- Joins a robot's dished aluminium sunshade to its mast.
- Datum: underside of the shade's crown, on the axis; depths run downward.
- The crown is 1.21 mm sheet, flat for 130 mm across, with four M5 screws on a 104 mm circle, one over each radial plate.
- A satellite antenna sits on the crown. Its 2 mm lead and SMA plug come down through a 16 mm centre hole and must get out sideways, toward a socket 85 mm from the axis and 45 mm deep. It sits in one of the radial plates, at 135° from the program's x toward y; the mast's bolt lies along y.
- Mast: steel tube, 50 mm in diameter, its top at 30 mm. An M8 bolt crosses it at 65 mm.
- Four radial aluminium plates, 2.66 thick, meet the hub's side between 10 and 84 mm, at 45° to the bolt.
- 116 N m of bending when someone presses on the rim; no rattle allowed.
- Outdoors, 20 a year.

At 20 a year I turn the hub from solid aluminium 6061, which can be welded to the radial plates; a casting would need a pattern.

- The flange is 116 mm across and 8 mm thick, inside the flat crown and deep enough for M5 threads.
- Below it the body is 66 mm in diameter, which leaves 7.7 mm of wall round the mast. The whole hub is 90 mm long.
- The mast's socket is 50.6 mm in bore and 60 mm deep. If the bending acts as a pair of forces 40 mm apart, each is 116 / 0.04 = 2.9 kN, spread over the wall.
- An M8 set screw, at right angles to the cross bolt, takes up the play.
- A well, 44 mm wide and 26 mm deep, receives the antenna's lead. A 16 mm window in its side lets the plug out between two plates. A 4 mm web parts well and socket.

The model, in CadQuery:

```python
"""Canopy hub. Its top face, under the dome, lies on z = 0."""

import math
import cadquery as cq

TUBE_D = 50
TUBE_PLAY = 0.6
CROWN_PCD = 104  # four M5 through the crown
CANOPY_HUB_D, CANOPY_HUB_H, CANOPY_FLANGE_D, CANOPY_FLANGE_T, CANOPY_SOCKET = 66, 90, 116, 8, 60
BOLT_HOLE = 8.2  # M8 cross bolt
WELL_D, WELL_H, WELL_WINDOW, WINDOW_DROP, WINDOW_WAY = 44, 26, 16, 17.5, 165  # the antenna's lead and plug pass through the hub's well and out of a window
CANOPY_BOLT, CANOPY_SET_SCREW = 65, 55  # below the hub's top


def polar(r, angle):
    return r * math.cos(math.radians(angle)), r * math.sin(math.radians(angle))


def turned(*points):
    """A round piece from its half section, as (diameter, z)."""
    return (cq.Workplane("XZ").polyline([(d / 2, z) for d, z in points]).close()
            .revolve(360, (0, 0, 0), (0, 1, 0)))


WINDOW = cq.Plane((*polar(CANOPY_HUB_D / 2, WINDOW_WAY), -WINDOW_DROP), (0, 0, 1), (*polar(1, WINDOW_WAY), 0))  # on the hub, looking outward

socket, low = TUBE_D + TUBE_PLAY, -CANOPY_HUB_H
hub = turned((WELL_D, 0), (WELL_D, -WELL_H), (0, -WELL_H), (0, low + CANOPY_SOCKET),
             (socket, low + CANOPY_SOCKET), (socket, low + 1), (socket + 2, low), (CANOPY_HUB_D - 2, low), (CANOPY_HUB_D, low + 1),
             (CANOPY_HUB_D, -CANOPY_FLANGE_T), (CANOPY_FLANGE_D, -CANOPY_FLANGE_T), (CANOPY_FLANGE_D, 0))

crown_holes = cq.Workplane("XY").polarArray(CROWN_PCD / 2, 45, 360, 4).circle(5 / 2).extrude(10, both=True)
window = cq.Workplane(WINDOW).circle(WELL_WINDOW / 2).extrude(WELL_D / 2, both=True)
cross_bolt = cq.Workplane("XZ").center(0, -CANOPY_BOLT).circle(BOLT_HOLE / 2).extrude(CANOPY_FLANGE_D / 2, both=True)
set_screw = (cq.Workplane("YZ").workplane(offset=TUBE_D / 2).center(0, -CANOPY_SET_SCREW)
             .circle(8 / 2).extrude(10, both=True))  # M8 set screw against the mast's play

result = hub.cut(crown_holes).cut(window).cut(cross_bolt).cut(set_screw)
```
